A rotor spins in this vessel at 15 mbar, 70 °C, in water and ethanol vapour. Take z from its floor, angles from the rear, anticlockwise seen from above.

- Rotor and tubes: radius 93 mm, up to z 80
- Bearing unit: 80 mm bore, flange 110 × 5 on the floor, M4 at radius 48
- Supporting studs below: M6, 10 long, radius 98; like the M4, every 90° from 45°
- Closing plate at z -38: 86 × 3 O-ring, M5 at radius 58, ±30° and ±150°
- Fittings at z 55, threads 12 long: M16 × 1.5 at 0°, M10 × 1 at 28° and 52°
- M8 sensor, 60°, z -27: feels magnets in the bore
- Four M4 sensor and earth threads below, radius 85, every 90° from 0°
- Lid seal: lip 221 mm, top z 90, grooved 0.8 deep from z 85 to 87.5; neck 227 mm, z 80 to 85

80 mL spilt must stay below z 5. Make 300 yearly.

Threads and spill volume shape this vessel, not the vacuum. Even the 1.8 mm left behind the seal's groove sees only 0.101 × 109 / 1.8 = 6.1 MPa.

It is sand cast in A356, because cutting a deep bowl from solid would turn most of the metal into chips. Bowl and outer wall widen upwards by about 3°, so the pattern draws. The hub's side is drawn straight, so the pattern adds the same 3° there, 1.3 mm over its 24 mm of height. Bowl, bore, hub side and seats are then machined, and the inside is PTFE coated against solvent.

The wall leaves 12.9 mm behind the port faces for 12 mm threads. The floor is 14 mm thick. The stud holes are 13 mm deep with the tap's run-out, which would leave 1 mm, but the bowl's 18 mm corner fillet thickens the floor just there.

The bowl starts at 103 mm radius. Around the bearing flange it holds about 93 mL up to z 5, more than the spill.

The hub wall is 25 mm thick. The speed sensor's hole ends 5.5 mm short of the bore, so it feels the magnets without piercing the vacuum.

The part in FreeCAD (millimetres):

```python
"""Chamber."""

import math

import FreeCAD as App
import Part
from FreeCAD import Vector

LEDGE = 85
RIM_Z = 90
BOWL_R, LIP_R, OUTER_R, WALL_R, WALL_TOP, TAPER, BOWL_FILLET, UNDERSIDE = 108, 110.5, 116, 123, 80, 5, 18, -14
HUB_R, HUB_BORE, HUB_Z = 65, 80, -38
PORT_R, PORT_Z, PORT_ANGLES, SPOT_FACE = 119, 55, (0, 28, 52), 28
GROOVE_R, GROOVE_W, GROOVE_DEEP = 45, 4, 2.3
SEAL_GROOVE = (LIP_R - 0.8, 2.5)
SPIGOT_R = 113.5
POST_R = 98
POST_STUD = 10
STUB = 12
PITCH = {4: 0.7, 5: 0.8, 6: 1, 8: 1.25}
FLIP = App.Placement(Vector(), App.Rotation(Vector(1, 0, 0), 180))
OUTWARD = App.Placement(Vector(), App.Rotation(Vector(0, 1, 0), 90))


def polar(r, z, angles, turn=App.Placement()):
    return [
        App.Placement(Vector(), App.Rotation(Vector(0, 0, 1), a)) * App.Placement(Vector(r, 0, z), App.Rotation()) * turn
        for a in angles
    ]


PORTS = polar(PORT_R, PORT_Z, PORT_ANGLES, OUTWARD)  # vacuum, bleed, gauge
PROBES = polar(85, UNDERSIDE, (-90, 180, 0, 90), FLIP)  # cut-out, temperature, earth, imbalance
SPEED, SPEED_DEEP = polar(HUB_R, HUB_Z + 11, (60,), OUTWARD), 17  # blind: the sensor feels the magnets through the hub's wall
POSTS = polar(POST_R, UNDERSIDE, (45, 135, 225, 315), FLIP)
PLATE_SCREWS = polar(48, 0, (45, 135, 225, 315))
CLOSURE_SCREWS = polar(58, HUB_Z, (30, 150, 210, 330), FLIP)


def holes(body, places, d, depth):
    """Drill along -z of each place."""
    for place in places:
        drill = Part.makeCylinder(d / 2, depth, Vector(0, 0, -depth))
        body = body.cut(drill.transformed(place.toMatrix()))
    return body


def tapped(body, places, d, depth):
    """Blind thread, with its tap drill two pitches deeper."""
    body = holes(body, places, d, depth)
    return holes(body, places, d - PITCH[d], depth + 2 * PITCH[d])


def turned(*profile):
    """Body of revolution from (r, z) corners; a third number rounds the corner (any but the last)."""
    corners = [Vector(p[0], 0, p[1]) for p in profile]
    edges = []
    start = corners[-1]
    for i, corner in enumerate(corners):
        if len(profile[i]) == 3:
            radius = profile[i][2]
            back = (corners[i - 1] - corner).normalize()
            ahead = (corners[(i + 1) % len(corners)] - corner).normalize()
            half = back.getAngle(ahead) / 2
            reach = radius / math.tan(half)
            first, last = corner + back * reach, corner + ahead * reach
            middle = corner + (back + ahead).normalize() * (radius / math.sin(half) - radius)
            edges.append(Part.makeLine(start, first))
            edges.append(Part.Arc(first, middle, last).toShape())
            start = last
        else:
            edges.append(Part.makeLine(start, corner))
            start = corner
    return Part.Face(Part.Wire(edges)).revolve(Vector(0, 0, 0), Vector(0, 0, 1), 360)


def ring(d, bore, z0, z1):
    return turned((bore / 2, z0), (d / 2, z0), (d / 2, z1), (bore / 2, z1))


def wall_r(z):
    return WALL_R - TAPER * (LEDGE - z) / (LEDGE - UNDERSIDE)


CHAMBER_UNDER = [(HUB_R, HUB_Z), (HUB_R, UNDERSIDE, 2), (wall_r(UNDERSIDE), UNDERSIDE)]
CHAMBER_LIP = [(LIP_R, RIM_Z), (LIP_R, LEDGE), (SPIGOT_R, LEDGE), (SPIGOT_R, WALL_TOP), (wall_r(WALL_TOP), WALL_TOP)]
CHAMBER_BOWL = [(BOWL_R, RIM_Z), (BOWL_R - TAPER, 0, BOWL_FILLET), (HUB_BORE / 2 + 0.6, 0), (HUB_BORE / 2, -1), (HUB_BORE / 2, HUB_Z)]
CHAMBER_TAPS = [(PLATE_SCREWS, 4, 9), (CLOSURE_SCREWS, 5, 13), (POSTS, 6, POST_STUD + 1), (PROBES, 4, 8)]

chamber = turned(*CHAMBER_UNDER, *CHAMBER_LIP[::-1], *CHAMBER_BOWL)
chamber = chamber.cut(ring(2 * GROOVE_R + GROOVE_W, 2 * GROOVE_R - GROOVE_W, HUB_Z, HUB_Z + GROOVE_DEEP))  # for an 86 x 3 O-ring
chamber = chamber.cut(ring(2 * OUTER_R, 2 * SEAL_GROOVE[0], LEDGE, LEDGE + SEAL_GROOVE[1]))  # keeps the seal on
for places, d, depth in CHAMBER_TAPS:
    chamber = tapped(chamber, places, d, depth)
chamber = tapped(chamber, SPEED, 8, SPEED_DEEP)
chamber = holes(chamber, [p * FLIP for p in PORTS], SPOT_FACE, 5)
chamber = holes(chamber, PORTS[:1], 16, STUB + 4)
chamber = holes(chamber, PORTS[1:], 10, STUB + 4)

result = chamber.removeSplitter()
Part.show(result)
```
